A sled runs on rails, and a proximity switch on it must see a cam near each end of the travel. The sled's foot doesn't reach over the cams, so something has to carry the switch out to them.

- The foot is a 20 mm plate of weldable structural steel. Its edge lies 100 mm from the rail's middle.
- The cams are 15 mm wide and centred 154.5 mm from the rail's middle. Their top lies 40 mm below the foot's top face.
- The switch has an M12 x 1 thread, a lock nut 17 mm across flats, and a sensing range of 4 mm. Its face sits 38 mm below the seat of its nut.
- The sled shakes, and the gap must stay as set.
- Two a year.

To leave 2 mm between switch and cam, the nut's seat must be level with the foot's top face. A lug of the same 20 mm plate, welded to the foot's edge, does that without a packer.

It is laser-cut S355, 40 x 75 mm with 5 mm corners. The threaded hole lies 17 mm off the lug's middle, which puts it 54.5 mm from the foot's edge and over the cam. Beyond the hole 14.5 mm of plate remain, and 14 mm on each side, so the lock nut has a full seat.

The M12 x 1 thread is tapped through all 20 mm. That long grip, with the lock nut, holds the switch against shaking. The switch weighs only grams, so the thickness comes from the seat and the thread, not from strength.

The model, in CadQuery:

```python
"""Switch lug. The origin is the middle of its underside; the foot's edge lies at y = -37.5, and the foot's top face at z = 20."""

import cadquery as cq

SIDES = (-1, 1)
BEAM = (200, 100, 12, 18)
BEAM_OFF = 35  # from the rail to the beam's middle
PLATE_T = 20
TRIP = (15, 60)
CAM_PAD_T = 12
FOOT = (670, 200)
SWITCH_LUG = (40, 75)
TRIP_Y = [BEAM_OFF + s * (CAM_PAD_T + (BEAM[0] + TRIP[0]) / 2) for s in SIDES]  # the cams lie on a beam's outer or inner side
SWITCH_LUG_Y = (FOOT[1] + SWITCH_LUG[1]) / 2
size = SWITCH_LUG
thickness = PLATE_T
corner = 5
holes = [(0, TRIP_Y[1] - SWITCH_LUG_Y)]
hole_d = 12

result = (
    cq.Workplane("XY")
    .rect(*size)
    .extrude(thickness)
    .edges("|Z")
    .fillet(corner)
    .faces(">Z")
    .workplane(origin=(0, 0, thickness))
    .pushPoints(holes)
    .hole(hole_d)
)
```
